Two of these let a lawn roller's drum turn on a fixed, zinc-plated 20 mm axle, and they also locate the drum endways. Each fits the end of a steel tube with a 25 mm H7 seat, 24 mm deep. With the tube's end face as datum, the flat end of a standing sleeve, 34 mm in diameter, lies 3.5 mm further out; the drum should float about 1 mm before the two meet. The drum turns at 74 rpm. A jerk puts 625 N on each bearing, and the axle slopes by up to 0.004 rad in normal work. There is grit and damp, and nobody will grease it. Owners should be able to replace it. 4,000 are needed yearly.

With no grease and a damp axle, a plastic bearing is the simple answer. Acetal runs dry on plated steel, and 4,000 a year can be turned from rod without a mould.

- **Seat:** the body is 25.1 mm, 0.1 mm tight, and 20 mm long. A 0.5 mm chamfer starts it.
- **Bore:** it is turned to 20.4 mm and closes to about 20.3 mm when pressed in. The 0.3 mm of play over 22.5 mm of length accepts 0.013 rad of slope, well above the 0.004 of normal work.
- **Flange:** at 2.5 mm thick it leaves the 1 mm of float, and at 34 mm across it covers the sleeve's whole end.

The worst pressure is 625 / (20 × 22.5) = 1.4 MPa, which is light for acetal.

CAD program (CadQuery, mm):

```python
"""Bush."""

import cadquery as cq

CHAMFER = 0.5  # on turned and reamed ends
BUSH_SEAT_D = 25
AXLE_D = 20  # bright bar h9
BUSH_BORE, BUSH_D, BUSH_L = AXLE_D + 0.4, BUSH_SEAT_D + 0.1, 20  # pressed in, the bore closes by 0.1
BUSH_FLANGE_D, BUSH_FLANGE_T = 34, 2.5

bush = (
    cq.Workplane("XY")
    .circle(BUSH_D / 2)
    .extrude(-BUSH_L)
    .faces(">Z")
    .workplane()
    .circle(BUSH_FLANGE_D / 2)
    .extrude(BUSH_FLANGE_T)
    .faces(">Z")
    .workplane()
    .hole(BUSH_BORE)
    .faces("<Z")
    .edges()
    .chamfer(CHAMFER)
)

result = bush
```
